An energy chain brings leads and air to a robot's sliding arm, and its lower run needs something to lie on. Take the swing axis as origin, x to the right and y to the rear. The tray is fixed to the flat top of a swing plate, whose left edge is at x −90, by M5 threads at x −78 and y −235, −110 and 80. The carrier beam's side is at x −35.

The chain is 40 mm wide, centred on x −115. Its fixed end takes two M4 screws at x −123 and −107, y 148, and leads enter from behind it. With the arm right out, the lying run reaches forward to y −333. Parts of the saddle pass 8 mm above the swing plate between x −57 and −67. Chain and leads weigh under 1 kg. Build rate is 200 a year, for an oily press shop.

The chain lies wholly outside the swing plate, so the tray cantilevers from three screws to x −143, 53 mm past the plate's edge. For under 1 kg, flat 4 mm steel is stiff enough without a bent rim. It also gives the chain's M4 screws more than five turns of thread, so there are no nuts to hold from below, and it leaves 4 mm under the saddle.

The inner edge stops 2 mm from the beam; the front inner corner is stepped back to x −65. The tray runs from y −260 to 180, which puts 32 mm behind the fixed end's screws. With the arm right out, the last 73 mm of chain spans by itself.

It is laser-cut and tapped. Its edges are broken, so the chain and hands don't meet a burr, and it is powder coated.

The part in OpenSCAD (millimetres):

```openscad
// Chain tray.

$fn = 96;

eps = 0.01;

CLEAR_5 = 5.5;
THICK_SHEET = 4;
TRAY_OUTLINE = [[-143, -260], [-65, -260], [-65, -177], [-37, -177], [-37, 180], [-143, 180]];
TRAY_SPOTS = [[-78, -235], [-78, -110], [-78, 80]];
CHAIN_X = -115;
CHAIN_PITCH = 45;
CHAIN_Y = -108;
CHAIN_SCREWS = [[-8, 0], [8, 0]];
LYING_LINKS = 6;

TRAY_CHAIN_SPOTS = [
    for (spot = CHAIN_SCREWS)
        spot + [CHAIN_X, CHAIN_Y + (LYING_LINKS - 1) * CHAIN_PITCH + 31]
];

// Rounds both the outer and the inner corners of the outline.
module prism(outline, depth, radius) {
    linear_extrude(depth)
        offset(r = radius)
            offset(r = -2 * radius)
                offset(delta = radius)
                    polygon(outline);
}

module hole(spots, d, depth) {
    for (spot = spots)
        translate([spot[0], spot[1], -eps])
            cylinder(d = d, h = depth + 2 * eps);
}

difference() {
    prism(TRAY_OUTLINE, THICK_SHEET, 2);
    hole(TRAY_SPOTS, CLEAR_5, THICK_SHEET);
    hole(TRAY_CHAIN_SPOTS, 4, THICK_SHEET);
}
```
